- Holds 68 L of spray liquid under a drone's hub, up to 101.2 kg, and must drain to its outlet in level flight; 120 a year.
- Datum: centre of the top, level with the flat round its hollow; z up, front toward -y. Heights above the top count from that level.
- It hangs on four vertical rods in 12 mm sleeves at x ±190, y ±222. Nuts with 26 mm flanges carry it at z -183 and reach 63 mm lower.
- Filler neck: 143.8 mm spigot at y -402, z 34, tilted 12° forward.
- Outlet fitting: 40 mm spigot at the centre, z -391. Level probe's fitting: the same size, in the top at y 110.
- Room: x ±290; frame tubes cross 29 mm above the top at y ±85 and ±222; from y -202 to 48, within x ±40, a flowmeter and a manifold hang to about 4 mm above the top, and the manifold's screw heads to 1.8 mm; below z -280 stay within y ±300.
- Load: 1,490 N in the hardest climb, with slosh.
- Pesticides, fertiliser, sun, -10 to 40 °C.

A closed, chemical-proof vessel of this size at 120 a year suits rotational moulding in HDPE: the tool is simple, and the tank comes out in one piece without seams. The wall is 3.4 mm.

The body is widest at 540 mm and narrows to a funnel that ends at the outlet. A level shelf up to 60 mm wide beside the funnel keeps a film of liquid, which has to be rinsed out. A nose reaches forward to the filler. Two hollow ribs deepen it underneath, and their floors slope back to the funnel. There are an estimated 74 L to the brim, which leaves air above 68.

The top is sunk by 6 mm over x ±45, from y -204 back to y 60. Rotational moulding holds a face 480 mm wide flat to about 1% at best, or 5 mm, and the manifold's screw heads would hang only 1.8 mm above a plain flat top, where they would rub. Over the hollow they have 7.8 mm, of which the worst bulge leaves 2.8 mm. The hollow's sides slope at 45°, and the nose rises from y -218 to leave room for the front one; together this costs about 0.2 L. The hollow can hold 0.15 L of rain or spilt liquid, which has to be rinsed and wiped out.

The rods pass through moulded tunnels, so the shell needs no seals there. They are 12.3 mm wide at the foot and open upward by 0.35° a side, so that the cores draw. Each foot sits in a pocket 27 mm deep. The flange bears outside the tunnel's rounded edge, at about 2 MPa in the hardest climb. Inside corners keep a radius of at least 3 mm, because melt gathers there.

The part in build123d (millimetres):

```python
"""Tank."""

import functools
import math
from collections import namedtuple
from build123d import *

def sin(degrees):
    return math.sin(math.radians(degrees))


def cos(degrees):
    return math.cos(math.radians(degrees))


def tan(degrees):
    return math.tan(math.radians(degrees))


def polar(radius, angle):
    return radius * cos(angle), radius * sin(angle)


def corners(x, y):
    return [(x, y), (-x, y), (-x, -y), (x, -y)]


UP = (0, 0, 1)
DOWN = (0, 0, -1)
ON_FLOOR = (Align.CENTER, Align.CENTER, Align.MIN)
TAPPING_PILOT = 2.3  # for a 2.9 mm tapping screw in HDPE
POINT = 0.3  # height of a drill's point, in diameters
Bore = namedtuple("Bore", "at along d depth through thread thread_depth", defaults=(True, 0, 0))


def plain(at, along, d, depth, through=True):
    return Bore(tuple(at), tuple(along), d, depth, through)


HOOP_Y = 222
TANK_WALL = 3.4
TANK_EDGE = 14
TANK_BLEND = 4
TANK_DEPTH = -391
TANK_END = 265
TANK_FACET, FACET_TURN = 282, 12  # each end is a shallow prow of three faces
TANK_POOL = 3  # the melt gathers in tight corners, and leaves no smaller radius inside
TANK_FLANK = [(240, 0), (265, -65), (270, -145), (228, -210)]
TANK_SINK, SINK_X, SINK_Y = 6, 45, (-204, 60)  # the top is sunk under the flowmeter and the manifold, since it can bulge by 5
TANK_SUMP_SIDE, TANK_SUMP_END = [(168, -210), (168, -305), (65, TANK_DEPTH)], [(215, -210), (215, -235), (65, TANK_DEPTH)]
TANK_NOSE, TANK_NOSE_W = [(310, 14), (500, -26), (500, -50), (TANK_END, -185)], 103
TANK_RIBS_X, TANK_RIB_W, TANK_RIB_TOP, TANK_RIB_FLOOR = 31, 28, -86, [(400, -213), (185, -226)]  # the hollow ribs run back, and drain into the sump
FILLER_TILT = 12
FILLER = Pos(0, -402, 34) * Rot(FILLER_TILT, 0, 0)
NECK_D = 166
NECK_HOLE = 144
VENT_PLUGS = [Pos(0, FILLER.position.Y, 3) * Rot(0, 0, s * 45) * Pos(0, -NECK_D / 2, 0) * Rot(90, 0, 0) for s in (1, -1)]  # a screw shuts each of the moulding's two vents
ROD_X = 190
ROD_HOLE = 12.3
ROD_TAPER = 0.35
ROD_SEAT_Z = -183
RODS = corners(ROD_X, HOOP_Y)
BOSS_HOLE = 40
PROBE_AT = (0, 110)


def aim(at, way):
    """A place whose z points the given way."""
    return Plane(origin=tuple(at), z_dir=tuple(way)).location


def spot(place, point=(0, 0, 0)):
    return (place * Pos(*point)).position


def heading(place, way):
    return spot(place, way) - spot(place)


def half_section(outside, inside=None):
    """The section to revolve about z; without an inside it is solid."""
    inside = inside or [(0, outside[0][1]), (0, outside[-1][1])]
    with BuildSketch(Plane.XZ) as section:
        Polygon(*outside, *inside[::-1], align=None)
    return section.sketch


def turned(outside, inside=None, holes=()):
    with BuildPart() as piece:
        revolve(half_section(outside, inside), Axis.Z)
        drill(holes)
    return piece.part


@functools.cache
def hole_shape(d, depth, through, thread, thread_depth):
    wall = [(thread / 2, 0), (thread / 2, thread_depth)] if thread else [(d / 2, 0)]
    if not (thread and through):
        wall += [(d / 2, thread_depth)] * bool(thread) + [(d / 2, depth)]
    return turned(wall, [(0, 0), (0, depth + (0 if through else POINT * d))])


def drill(holes):
    """Cuts the holes into the piece that is being built."""
    if holes:
        add([aim(hole.at, hole.along) * hole_shape(*hole[2:]) for hole in holes], mode=Mode.SUBTRACT)


def rod(at, way, d, length, mode=Mode.ADD):
    """Adds or cuts a cylinder from a point along a direction."""
    with Locations(aim(at, way)):
        Cylinder(d / 2, length, align=ON_FLOOR, mode=mode)


def facets(line, *turns):
    """Planes through each stretch of a (radius, z) line, swung about z. The body lies to the right of the line."""
    return [(Vector(*polar(r0, turn), z0), Vector(*polar(z0 - z1, turn), r1 - r0).normalized()) for (r0, z0), (r1, z1) in zip(line, line[1:]) for turn in turns]


def upright(distance, *turns):
    return facets([(distance, 0), (distance, -1)], *turns)


def between(low, high):
    return [(Vector(0, 0, low), Vector(DOWN)), (Vector(0, 0, high), Vector(UP))]


def faceted(planes, radius, inset):
    """The body behind all the planes, its edges rounded, and its skin set in by inset."""
    with BuildPart() as body:
        Box(2000, 2000, 2000)
        for point, normal in planes:
            split(bisect_by=Plane(point - normal * radius, z_dir=normal), keep=Keep.BOTTOM)
        offset(amount=radius - inset)
    return body.part


def seam(edges, *solids):
    """Those of the edges that lie on the skin of each solid."""
    for solid in solids:
        bounds, skin = solid.bounding_box(optimal=False), solid.shell()
        near = [edge for edge in edges if all(low - 1 < v < high + 1 for low, v, high in zip(bounds.min, edge @ 0.4, bounds.max))]
        edges = [edge for edge in near if skin.distance_to(edge @ 0.4) < 1e-4]
    return edges


def blended(first, second, radius, mode=Mode.ADD):
    """Two bodies joined, or one cut by the other, with a fillet along their seam."""
    with BuildPart() as body:
        add(first)
        add(second, mode=mode)
        fillet(seam(body.edges(), second, first), radius)
    return body.part


@functools.cache
def tank_form(inset):
    """The tank as a solid: a wide body over a funnel, and a nose that carries the filler."""
    blend = TANK_BLEND + inset
    body = faceted(between(TANK_FLANK[-1][1], 0) + facets(TANK_FLANK, 0, 180) + upright(TANK_END, 90, 270) + upright(TANK_FACET, *(turn + s * FACET_TURN for turn in (90, 270) for s in (-1, 1)))
                   + facets([(TANK_END - 20, 0), (TANK_END, -22)], 90, 270), TANK_EDGE, inset)
    sump = faceted(between(TANK_DEPTH, -100) + facets(TANK_SUMP_SIDE, 0, 180) + facets(TANK_SUMP_END, 90, 270), TANK_EDGE, inset)
    nose = faceted(between(-190, TANK_NOSE[0][1]) + facets(TANK_NOSE, 270) + upright(TANK_NOSE_W, 0, 180) + upright(-218, 90) + upright(398, 225, 315), TANK_EDGE, inset)
    with BuildPart() as neck:
        rod((0, FILLER.position.Y, -40), UP, NECK_D - 2 * inset, 120)
        split(bisect_by=Plane(FILLER).offset(-inset), keep=Keep.BOTTOM)
        fillet(neck.edges().sort_by(Axis.Z)[-1], max(5 - inset, TANK_POOL))
    with BuildPart() as rib:
        with BuildSketch(Plane.YZ):
            Polygon(*[(-y, TANK_RIB_TOP) for y, z in TANK_RIB_FLOOR[::-1]], *[(-y, z) for y, z in TANK_RIB_FLOOR], align=None)
            offset(amount=-inset, kind=Kind.INTERSECTION)
        extrude(amount=TANK_RIB_W / 2 - inset, both=True)
        fillet(rib.edges(), 9 - inset)
    with BuildPart() as hollow:  # its sides slope at 45 degrees
        for z in (-TANK_SINK - inset, TANK_EDGE):
            spread = z + TANK_SINK + inset / cos(45)
            with BuildSketch(Plane.XY.offset(z)):
                with Locations((0, sum(SINK_Y) / 2)):
                    RectangleRounded(2 * (SINK_X + spread), SINK_Y[1] - SINK_Y[0] + 2 * spread, 10 + spread)
        loft(ruled=True)
        fillet(hollow.edges().group_by(Axis.Z)[0], TANK_POOL + inset)
    with BuildPart() as notch:
        with Locations((0, 0, ROD_SEAT_Z - 40)):
            Box(32 + 2 * inset, 92 + 2 * inset, 80 + 2 * inset)
        fillet(notch.edges(), 2.5 + inset)
    body = blended(body, hollow.part, max(6 - inset, TANK_POOL), Mode.SUBTRACT)
    body = blended(blended(body, sump, 2 + inset), blended(nose, neck.part, 3 + inset), blend)
    for s in (1, -1):
        body = blended(body, Pos(s * TANK_RIBS_X, 0, 0) * rib.part, 1.5 + inset)
    for x, y in corners(ROD_X, HOOP_Y + 30):
        body = blended(body, Pos(x, y) * notch.part, max(6 - inset, TANK_POOL), Mode.SUBTRACT)
    with BuildPart() as form:
        add(body)
        with Locations(*[(x, y, ROD_SEAT_Z) for x, y in RODS]):  # tunnels for the tie rods, moulded round tapered cores
            Cone(ROD_HOLE / 2 + inset, ROD_HOLE / 2 + inset - ROD_SEAT_Z * tan(ROD_TAPER), -ROD_SEAT_Z, align=ON_FLOOR, mode=Mode.SUBTRACT)
        fillet([edge for edge in form.edges().filter_by(GeomType.CIRCLE) if edge.radius < ROD_HOLE + inset and edge.is_closed], max(4.5 - inset, TANK_POOL))
    return form.part


TANK_HOLES = [plain((*PROBE_AT, 0), DOWN, BOSS_HOLE, TANK_WALL + 1), plain((0, 0, TANK_DEPTH), UP, BOSS_HOLE, TANK_WALL + 1)]
TANK_HOLES += [plain(spot(plug), heading(plug, DOWN), TAPPING_PILOT, TANK_WALL + 1) for plug in VENT_PLUGS]

with BuildPart() as tank:
    add(tank_form(0))
    add(tank_form(TANK_WALL), mode=Mode.SUBTRACT)
    rod(spot(FILLER, UP), heading(FILLER, DOWN), NECK_HOLE, TANK_WALL + 2, Mode.SUBTRACT)
    drill(TANK_HOLES)

result = tank.part
```
